A fan in a robot vacuum hangs at two places. This piece is the front one, and also the air joint between inlet funnel and fan.

- Datum: rear wall of the funnel, z = 0, on the fan's axis; air flows toward +z.
- Funnel spigot: 34 mm outside, z = 0 to 7.4.
- Fan spigot: 34 mm outside, z = 9.4 to 16.4, where the fan's plate begins.
- Support: ribs from below and above with round seats of 42 mm diameter, z = 4.0 to 6.8.
- Carries about half of a 0.12 kg fan turning at 13,000 rpm; its hum must not reach the shell.
- Must seal against up to 1.6 kPa without clamps, and keep the fan from moving forward.
- Dusty air at room temperature; 200,000 a year.

The two spigots stand 2 mm apart and must not touch, so a soft sleeve joins them and is also the mount. It is 14 mm long, from z = 1.4 to 15.4, and covers 6 mm of each spigot.

The bore is 32.2 mm. Stretched by 5.6% onto 34 mm, it grips and seals without clamps. The front part is 42 mm outside. Once stretched it swells by roughly 0.7 mm in radius, so the ribs hold it firmly, with some 4 mm of rubber between them and the funnel's spigot. The fan's spigot starts 2.6 mm behind the ribs, so its hum reaches them only through the rubber that bridges the gap.

Whether that rubber is soft enough is still open. At 13,000 rpm the fan shakes at 217 Hz, and the mounts begin to take this up only if the fan swings on them below 217 / 1.41 = 153 Hz. For 0.12 kg that is about 110 N/mm for both mounts together, and there the whole shake still passes. To let only an eighth of it through, the fan must swing at a third of 217 Hz, 72 Hz, which means at most about 25 N/mm for both. The hardness is not yet chosen: try a soft EPDM of about 30 Shore A first, and measure the stiffness on the first mouldings. If it is higher, both mounts need thinner rubber with a longer free stretch between fan and ribs.

A collar of 47 mm stands from z = 6.9, just behind the ribs, and stops the fan moving forward. Behind it the sleeve is slimmer, 40 mm. EPDM ages well in air. The round, simple shape is compression moulded, and the mould parts at the collar, the widest place, so nothing is undercut.

The model, in FreeCAD:

```python
"""Inlet boot. z = 0 here lies 8.6 mm ahead of the funnel's rear wall, so z = 10 here is z = 1.4 in the brief."""

import FreeCAD as App
import Part
from FreeCAD import Vector

INLET_D = 34
BOOT = (10, 24)
BOOT_D = 42
STRETCH = 1.8


def make_inlet_boot():
    z0, z1 = BOOT
    points = [
        Vector((INLET_D - STRETCH) / 2, 0, z0),
        Vector(BOOT_D / 2, 0, z0),
        Vector(BOOT_D / 2, 0, z0 + 5.5),
        Vector(BOOT_D / 2 + 2.5, 0, z0 + 5.5),
        Vector(BOOT_D / 2 + 2.5, 0, z0 + 8),
        Vector(BOOT_D / 2 - 1, 0, z0 + 8.5),
        Vector(BOOT_D / 2 - 1, 0, z1),
        Vector((INLET_D - STRETCH) / 2, 0, z1),
    ]
    profile = Part.Face(Part.makePolygon(points + points[:1]))
    return profile.revolve(Vector(0, 0, 0), Vector(0, 0, 1), 360)


result = make_inlet_boot()
Part.show(result)
```
